Three of these nuts, 4,500 a year, carry a surveying instrument's levelling base on stainless M8 × 0.75 screws, outdoors and with up to 100 N each way. Heights are from the base's underside, which rests on the nut: a 14 mm bore runs up from there to the top face at +16.5, where a cap with an M10 × 0.75 thread clamps the nut, and an M3 set screw at +9.5 stops it turning; the levelling screw ends at +5.5 in mid-travel, moves ±5 mm and carries a 9 mm stop washer on its end. Play must be adjustable by a ring with an M12 × 0.5 thread from −6.5 to −3 and a cone that narrows from 11 mm at −7.5 to 10 mm at −9.5, and since a hand knob comes close, all that lies lower than −2.5 must stay within 15.4 mm diameter and above −9.9.

The nut has to stand in the bore, guide the screw without play and stop it. It is turned from nickel silver, which stands the weather and runs on stainless steel without seizing as a stainless nut might.

A 17 mm collar, 2.2 mm thick, carries the base, and the 13.97 mm body above it fills the bore to 0.2 mm under the top face, so the cap clamps the base and not the nut's end. The M8 thread is 10 mm long and ends at +0.5. There the bore opens to 9.25 mm, and its floor meets the stop washer after exactly 5 mm.

Below the collar the nut is a collet. Two crossed saw cuts, 0.6 mm wide and 7 mm deep, leave four fingers with a matching outside cone. As the ring climbs its M12 thread, the cone closes them on the screw. The fingers are 1.3 mm thick at the relief under the collar, where they bend.

The model, in OpenSCAD:

```openscad
// Levelling nut, at its height in the instrument: the base's underside, from which the brief measures, is at z = 35.5.

$fn = 96;

SEAT_Z = 52;
LEVEL_TRAVEL = 5;
LEVEL_D = 8;
LEVEL_TOP = 41;
LEVEL_NUT_D = 14;
LEVEL_NUT_Z = [26, SEAT_Z - 0.2];
LEVEL_COLLAR_D = 17;
LEVEL_COLLAR_Z = [33.3, 35.5];
COLLET_D = 11;
COLLET_CONE_Z = 28;
COLLET_SLIT = 0.6;
COLLET_THREAD = 12;
COLLET_THREAD_Z = [29.5, 32.3];
NUT_CAP_THREAD = 10;
NUT_PITCH = 0.75;
eps = 0.6;

LEVEL_STOP_Z = LEVEL_TOP - LEVEL_TRAVEL;  // the floor that the stop washer meets

r = LEVEL_NUT_D / 2 - 0.015;
collar = LEVEL_COLLAR_D / 2;
bottom = LEVEL_NUT_Z[0];
top = LEVEL_NUT_Z[1];
low = LEVEL_COLLAR_Z[0];
high = LEVEL_COLLAR_Z[1];
c = COLLET_D / 2;
t = COLLET_THREAD / 2;
start = COLLET_THREAD_Z[0];
end = COLLET_THREAD_Z[1];

module bore(d, from, to) {
    translate([0, 0, from]) cylinder(d = d, h = to - from);
}

module body() {
    rotate_extrude()
        polygon([
            [0, bottom], [c - 0.5, bottom], [c, COLLET_CONE_Z], [c, start - 0.5],
            [t, start], [t, end], [c - 0.2, end], [c - 0.2, low],
            [collar, low], [collar, high], [r, high],
            [r, top - 0.5], [r - 0.5, top], [0, top]
        ]);
}

module level_nut_holes() {
    bore(LEVEL_D, bottom - eps, LEVEL_STOP_Z + eps);
    bore(NUT_CAP_THREAD - NUT_PITCH, LEVEL_STOP_Z, top + eps);
    bore(NUT_CAP_THREAD, top - 6, top + eps);
}

module collet_slits() {
    for (a = [0, 90])
        rotate([0, 0, a])
            translate([-LEVEL_COLLAR_D, -COLLET_SLIT / 2, bottom - 1])
                cube([2 * LEVEL_COLLAR_D, COLLET_SLIT, low - 0.3 - (bottom - 1)]);
}

// the base stands on its collar, and the cap clamps it there; its lower end is a collet of four fingers
difference() {
    body();
    level_nut_holes();
    collet_slits();
}
```
